The linear guides of our robot track lie open to dust and dropped screws. They need a fixed cover under which the carriage can still pass.

Datum: the top outer edge of the guide bar, with x inward and z up. The bar is 24 mm deep. Its outer face has M6 threads at z = −12, two per 1,000 mm of track, 640 mm apart and centred. The guide rail is 45 mm wide, centred at x = 63.

The moving shoe reaches out to x = 13 and up to z = 95. At x = 118 it steps up to the carriage, whose underside is at z = 113.5. The cover has to stay in the gap between them.

Nobody stands on it, but a hand may push down on its edge with 50 N and it must not touch the shoe. Covers follow one another along 8 m on both sides, 960 a year. Indoor use.

The only way in is from outside: up past the shoe, then inward through the 18.5 mm gap below the carriage. That is an angle with one bend, so I laser-cut 2 mm S235 sheet and fold it once. At 960 a year this needs no tool of its own.

The upright leg lies on the bar's outer face, held by two M6 through 6.6 mm holes. The top leg's underside is at z = 102, 7 mm above the shoe, and its top is 9.5 mm below the carriage. It ends at x = 108, which covers the whole rail and leaves 10 mm to the shoe's step.

A 50 N push on the edge, spread over about 300 mm of length, bends the two legs by roughly 2 mm in all, well inside the 7 mm. Each cover is 998 mm long on a 1,000 mm pitch, so neighbours do not butt.

The part in OpenSCAD (millimetres):

```openscad
/* Guide cover. Here x runs outward from the middle of the track and z up from the floor; the bar's top outer edge lies at x = 508, z = 170. */

$fn = 96;
eps = 0.01;

BEND = 1.5;
CLEAR_6 = 6.6;
PAD = [90, 160, 6];
SOLE = [1160, 160, 20];
BEAM = [160, 120, 8];
BAR_X = [328, 508];
BAR_T = 24;
BEAM_Z = PAD[2] + SOLE[2];
BED_Z = BEAM_Z + BEAM[1] + BAR_T;
SHEET = 2;
SHEET_LENGTH = 998;
SHEET_HOLES = [-320, 320];
COVER = [[BAR_X[1] + SHEET, 147], [BAR_X[1] + SHEET, 274], [400, 274]];
COVER_SCREW_Z = BED_Z - 12;

function arc(centre, r, from, to, steps = $fn / 4) =
    [for (i = [0 : steps]) let (a = from + (to - from) * i / steps) centre + r * [cos(a), sin(a)]];

// The section of a sheet bent once, whose outside runs up and then inward through the points; the inside radius is BEND x thickness.
module folded(points, thickness) {
    inside = BEND * thickness;
    outside = (BEND + 1) * thickness;
    centre = points[1] - [outside, outside];
    polygon(concat(
        [points[0]],
        arc(centre, outside, 0, 90),
        [points[2], points[2] - [0, thickness]],
        arc(centre, inside, 90, 0),
        [points[0] - [thickness, 0]]
    ));
}

module cover() {
    difference() {
        rotate([90, 0, 0])
            linear_extrude(height = SHEET_LENGTH, center = true)
                folded(COVER, SHEET);
        for (y = SHEET_HOLES)
            translate([BAR_X[1] - eps, y, COVER_SCREW_Z])
                rotate([0, 90, 0])
                    cylinder(d = CLEAR_6, h = SHEET + 2 * eps);
    }
}

cover();
```
